One end of a solenoid's pull-in winding has to be connected to the motor terminal. The wire is 1.0 mm thick and carries 44 A, normally for a fraction of a second and at worst for 5 s.

Datum: the terminal's axis, at the top face of its moulded boss. The terminal has a 9.2 mm shoulder there. A steel ring, 15 mm across, presses on the connection from above, and the cable nut's 5 kN goes through it.

The wire comes up through a flat deck 10.4 mm below the boss's top, at x = -15.9 mm, y = -5.6 mm, and is to be soldered. The boss's side is a wall at x = -11.5 mm. On the deck there is room out to x = -20 mm, between y = -10 and -0.8 mm, where a step rises 3 mm. The deck's round edge, of 22.7 mm radius about x = 0, y = -13 mm, cuts off the outer corner by the step.

Road splash reaches the place. We need 200,000 a year, easy to solder.

Strip brass, 0.8 mm thick, bends well, and a coat of tin makes it solder easily. A progressive die pierces, blanks and bends it.

- **Eye:** 15 mm across, to match the steel ring, with a 9.4 mm hole for the shoulder. It spreads 5 kN over 107 mm², or 47 MPa.
- **Arm:** 6.3 mm wide, it leaves the eye at the side nearer the wire. Its 5 mm² carry 44 A at 8.7 A/mm², modest for 5 s.
- **Drop:** the arm runs down 0.2 mm clear of the boss's wall, to the deck 10.4 mm below. Both bends have an inside radius of 0.8 mm, one thickness.
- **Foot:** it widens to 8.3 mm round a 1.4 mm hole for the wire, which gives the solder area on all sides. The hole's edge stays 1.9 mm from the bend, so it stays round.

The part in CadQuery (millimetres):

```python
"""Motor link. The origin is the brief's datum, but z points down, from the boss's top to the deck."""

from math import cos, radians, sin
import cadquery as cq

LEAD_R = 17.5
LEAD_ANGLE = 25
LEAD_S = (LEAD_R * cos(radians(LEAD_ANGLE)), -LEAD_R * sin(radians(LEAD_ANGLE)))
LEAD_M = (-LEAD_S[0], -LEAD_S[1])
DECK_Z = -8.3
BOSS_M_Z = -18.7
STUD_Y = 13
STUD_SHANK = 9.2  # the terminal's shoulder
STRIP_T, BEND_R = 0.8, 0.8
RING_D, RING_R, RING_BORE, LINK_W, LINK_X = 15, 7.4, STUD_SHANK + 0.2, 6.3, 11.7
FOOT_X, FOOT_R, FOOT_FLARE, FOOT_HOLE = 19.7, 1, 2, 1.4
FLARE_X = LINK_X + STRIP_T + BEND_R + 0.5

drop, edge, knee = DECK_Z - BOSS_M_Z, -RING_D / 2, LINK_X + STRIP_T

side = (
    cq.Workplane("XZ", origin=(0, edge, 0))
    .moveTo(0, -STRIP_T)
    .lineTo(0, 0)
    .lineTo(-LINK_X + BEND_R, 0)
    .tangentArcPoint((-LINK_X, BEND_R), relative=False)
    .lineTo(-LINK_X, drop - STRIP_T - BEND_R)
    .tangentArcPoint((-knee - BEND_R, drop), relative=False)
    .lineTo(-FLARE_X, drop)
    .lineTo(-FLARE_X, drop - STRIP_T)
    .lineTo(-knee - BEND_R, drop - STRIP_T)
    .tangentArcPoint((-knee, drop - STRIP_T - BEND_R), relative=False)
    .lineTo(-knee, BEND_R)
    .tangentArcPoint((-LINK_X + BEND_R, -STRIP_T), relative=False)
    .close()
    .extrude(-LINK_W)
)

eye = (
    cq.Workplane("XY")
    .moveTo(edge - 2, edge)
    .lineTo(-edge - RING_R, edge)
    .tangentArcPoint((-edge, edge + RING_R), relative=False)
    .lineTo(-edge, -edge - RING_R)
    .tangentArcPoint((-edge - RING_R, -edge), relative=False)
    .lineTo(edge + RING_R, -edge)
    .tangentArcPoint((edge, -edge - RING_R), relative=False)
    .lineTo(edge, edge + LINK_W + BEND_R)
    .tangentArcPoint((edge - BEND_R, edge + LINK_W), relative=False)
    .lineTo(edge - 2, edge + LINK_W)
    .close()
    .extrude(-STRIP_T)
)
bore = cq.Workplane("XY").circle(RING_BORE / 2).extrude(-STRIP_T)

foot = (
    cq.Workplane("XY", origin=(0, 0, drop))
    .polyline([
        (-FLARE_X, edge),
        (-FLARE_X, edge + LINK_W),
        (-FOOT_X, edge + LINK_W),
        (-FOOT_X, edge - FOOT_FLARE),
        (-FLARE_X - FOOT_FLARE / 2, edge - FOOT_FLARE),
    ])
    .close()
    .extrude(-STRIP_T)
    .edges("|Z and <X")
    .fillet(FOOT_R)
    .moveTo(LEAD_M[0], LEAD_M[1] - STUD_Y)
    .hole(FOOT_HOLE)
)

result = side.union(eye).cut(bore).union(foot)
```
